A bench robot's arm rides 25 mm up and down this upright. Datum: its foot, on the pivot axis; y to the back.

- Pivot shaft below: 38 mm flange, 14 mm spigot 3 mm high, M3 screws on a 21 mm square.
- Guide rail: 12 mm wide, its foot at y 10, heights 26.5 to 101.5, M3 screws at 39, 64 and 89.
- Lift nut on top at 103: 10.2 mm sleeve, M3 screws on 8 mm radius. Its 8 mm screw reaches down through the axis.
- A 4 mm stop pin from the left, tip at x -9, must be stopped at heights 44 and 69.
- A sensor flag on an M3 screw, front face (y -12), height 100.
- The arm's skirt ends at 12 to 19 at work, and at 33 with the arm fully up. It doesn't turn on the mast. Its opening is round in front, 42 mm across; behind the axis it is square, x -21 to 21 and back to y 23, with corners of 7 mm radius, to let the guide's carriage through.

Load: 18 N hanging 137 mm out; in a knock, 127 N sideways at 62 and 50 N forward at 82. Abrasive grit. 200 a year.

Rail, nut and pivot must stay in line, so I make them one piece, milled from 6061 bar. Just above the foot, the hanging load and the knock make 2.5 + 4.6 N m sideways and 2.8 N m forward, only about 5 MPa. Stiffness and room for screws set the 24 x 22 mm column.

The foot is a 40 mm drum, 26 mm high, and squared behind the axis like the skirt: x -20 to 20, back to y 22, with corners of 6 mm radius. It overlaps the skirt by 7 mm or more at work, and leaves 1 mm inside it all round. A plain round drum would leave 3 mm behind, and 8 mm in the corners, and wouldn't keep grit off the guide. The screws of the bearing cap below are reached past the drum's round front, by turning the mast. With the arm fully up, the skirt ends 7 mm above the drum, and the guide is open for that time. So I ask the arm's designer to make the skirt 10 mm longer: it then ends at 23 with the arm fully up, 3 mm below the drum's top, and at -2 with the arm fully down, 4 mm above the bearing cap. Above the drum the column narrows to make room for the carriage.

A 10.3 mm bore runs the full height: it centres the nut's sleeve and clears the lift screw. A ridge 0.8 mm high beside the rail gives it an edge to be pushed against.

The stop slot is 4.4 mm wide and 4 mm deep, and its two closed ends are the stops, so no further part is needed. A 14 mm register in the foot centres the mast on its shaft.

The part in CadQuery (millimetres):

```python
"""Mast. Here z counts from the bench: the foot, height 0 in the brief, is at z = 109."""

from math import radians, tan
import cadquery as cq

PITCH = {2: 0.4, 2.5: 0.45, 3: 0.5, 4: 0.7, 5: 0.8, 6: 1}
LEAD_IN = 0.4
MGN12 = dict(rail=(12, 8, 4.5), width=27, length=45.4, height=13, gap=3, holes=(20, 20))
RAIL_DATUM = (3, 0.8)  # width and height of the ridge that a rail is pushed against
PIVOT_FLANGE_Z = (104, 109)
PIVOT_SPIGOT = (14, 3)
MAST_SCREWS = 21
DRUM, DRUM_TOP, MAST_X, MAST_Y, MAST_TOP, MAST_BORE = 40, 135, (-12, 12), (-12, 10), 212, 10.3
DRUM_BACK = (1, 22), 6  # the drum's square back: its span in y and its corners, 1 mm inside the arm's skirt
STOP_SLOT_X, NUT_SCREWS = -8, 8
LIFT_RAIL_SCREWS = (148, 173, 198)
LIFT = (-12, 13)
LIFT_FLAG_Z = 209
STOP_PIN_Z = 165
STOP_PIN = 4


def block(x, y, z):
    """A box by its spans."""
    size = [high - low for low, high in (x, y, z)]
    return cq.Workplane("XY").box(*size, centered=False).translate((x[0], y[0], z[0]))


def sink(places, *steps):
    """Round holes, by their (diameter, depth) from the mouth inward."""
    profile = [(0, 0), *[(d / 2, -depth) for d, depth in steps]]
    cutter = cq.Workplane("XZ").polyline(profile).close().revolve(360, (0, 0, 0), (0, 1, 0)).val()
    return places.eachpoint(lambda place: cutter.moved(place), useLocalCoordinates=True)


def seat(places, d, depth):
    """A bearing seat or register, with its lead-in."""
    return sink(places, (d + 2 * LEAD_IN, 0), (d, LEAD_IN), (d, depth), (0, depth))


def tapped(places, m, depth):
    """A blind thread, with the tap drill running on beyond it."""
    core, end = m - PITCH[m], depth + 2 * PITCH[m]
    point = end + core / 2 / tan(radians(70))
    return sink(places, (m, 0), (m, depth), (core, depth), (core, end), (0, point))


low = PIVOT_FLANGE_Z[1]
foot = cq.Workplane(cq.Plane(origin=(0, 0, low), xDir=(1, 0, 0), normal=(0, 0, -1)))
top = cq.Workplane("XY", origin=(0, 0, MAST_TOP))

# drum, mast and rail datum
back_y, back_r = DRUM_BACK
back = block((-DRUM / 2, DRUM / 2), back_y, (low, DRUM_TOP)).edges("|Z").fillet(back_r)
side = MGN12["rail"][0] / 2
datum = block(
    (side, side + RAIL_DATUM[0]),
    (MAST_Y[1], MAST_Y[1] + RAIL_DATUM[1]),
    (DRUM_TOP + 15, MAST_TOP),
)
body = (
    cq.Workplane("XY", origin=(0, 0, low))
    .circle(DRUM / 2)
    .extrude(DRUM_TOP - low)
    .union(back)
    .union(block(MAST_X, MAST_Y, (DRUM_TOP, MAST_TOP)))
    .union(datum)
)

# bore and spigot seat
bore = cq.Workplane("XY", origin=(0, 0, low)).circle(MAST_BORE / 2).extrude(MAST_TOP - low)
body = body.cut(bore).cut(seat(foot.pushPoints([(0, 0)]), PIVOT_SPIGOT[0], PIVOT_SPIGOT[1] + 0.5))

# slot for the stop pin
stop_slot = (
    cq.Workplane("YZ", origin=(MAST_X[0], 0, STOP_PIN_Z + sum(LIFT) / 2))
    .slot2D(LIFT[1] - LIFT[0] + STOP_PIN + 0.4, STOP_PIN + 0.4, 90)
    .extrude(STOP_SLOT_X - MAST_X[0])
)
body = body.cut(stop_slot)

# threads in the foot and the top
body = body.cut(tapped(foot.rarray(MAST_SCREWS, MAST_SCREWS, 2, 2), 3, 8))
body = body.cut(tapped(top.polarArray(NUT_SCREWS, 45, 360, 4), 3, 5.5))

# screw holes for the lift rail and the flag
rail_holes = (
    cq.Workplane("XZ", origin=(0, MAST_Y[1], 0))
    .pushPoints([(0, z) for z in LIFT_RAIL_SCREWS])
    .circle(3 / 2)
    .extrude(MAST_Y[1] - 3)
)
flag_hole = (
    cq.Workplane("XZ", origin=(0, MAST_Y[0], LIFT_FLAG_Z))
    .circle(3 / 2)
    .extrude(MAST_Y[0] + 3)
)

result = body.cut(rail_holes).cut(flag_hole)
```
